In our dial pressure gauge, a curved tube moves its tip by 3.9 mm, and a toothed sector turns that into pointer travel. I need the piece that joins the two.

It connects two parallel rivets, nominally 18 mm apart. Each has a 1.4 mm shank above a 1.95 mm shoulder; the piece sits on the shoulders and is fixed to both rivets, which turn in the tip and in the sector's 10 mm arm.

The scale is even only if the piece stands square to that arm at mid-scale. Tubes vary, so the fitter must be able to lengthen or shorten it slightly with pliers, in place, and it must then keep its length.

The pull is small: the hairspring's 0.18 N·mm at the pinion, times 12, over 10 mm, gives 0.22 N. There is 15 mm of room on the side away from the pointer shaft, and 3.8 mm in height from the shoulders to the dial. It may run in glycerine, at -60 to +60 °C. Yearly need: 60,000.

A plain strip would carry the load, but its length could not be set. I therefore break the strip at its middle and lead it round a U-shaped bow, 7 mm wide and 7 mm deep, on the free side. Pinching the bow shortens the link and spreading it lengthens it.

The strip is 2 mm wide all the way and 0.6 mm thick. The bow's crown runs 6 mm off the line of pull, so 0.22 N bends it to 0.22 x 6 / (0.6 x 2²/6) = 3 MPa. That is far below yield, so the length set with pliers stays.

Each end is a 5 mm eye with a 1.5 mm hole. The hole passes the 1.4 mm shank but not the 1.95 mm shoulder, and leaves 1.75 mm of metal round it for riveting. Inside corners have a 1 mm radius, so that the bow bends without a sharp notch.

Brass C260 takes repeated small bends without cracking. The link is flat, so one press stroke pierces and blanks it.

The part in build123d (millimetres):

```python
"""Link. Its bow is pinched or spread until the link stands square to the sector's tail at mid-scale."""

from build123d import *

LINK_L, LINK_W, LINK_T, BOW_W, BOW_H = 18, 2, 0.6, 7, 7
EYE_D = 5
RIVET_D = 1.4
RIVET_PLAY = 0.1

with BuildPart() as link:
    with BuildSketch() as outline:
        with Locations((LINK_L / 2, 0)):
            SlotOverall(2 * BOW_H, BOW_W, rotation=90)
            split(bisect_by=Plane.XZ)
            Rectangle(LINK_L, LINK_W)
            SlotOverall(2 * (BOW_H - LINK_W), BOW_W - 2 * LINK_W, rotation=90, mode=Mode.SUBTRACT)
        with Locations((0, 0), (LINK_L, 0)):
            Circle(EYE_D / 2)
        fillet(outline.vertices().filter_by(lambda v: 0.5 < abs(v.Y) < LINK_W), 1)
    extrude(amount=LINK_T)
    with Locations((0, 0), (LINK_L, 0)):
        Hole((RIVET_D + RIVET_PLAY) / 2)

result = link.part
```
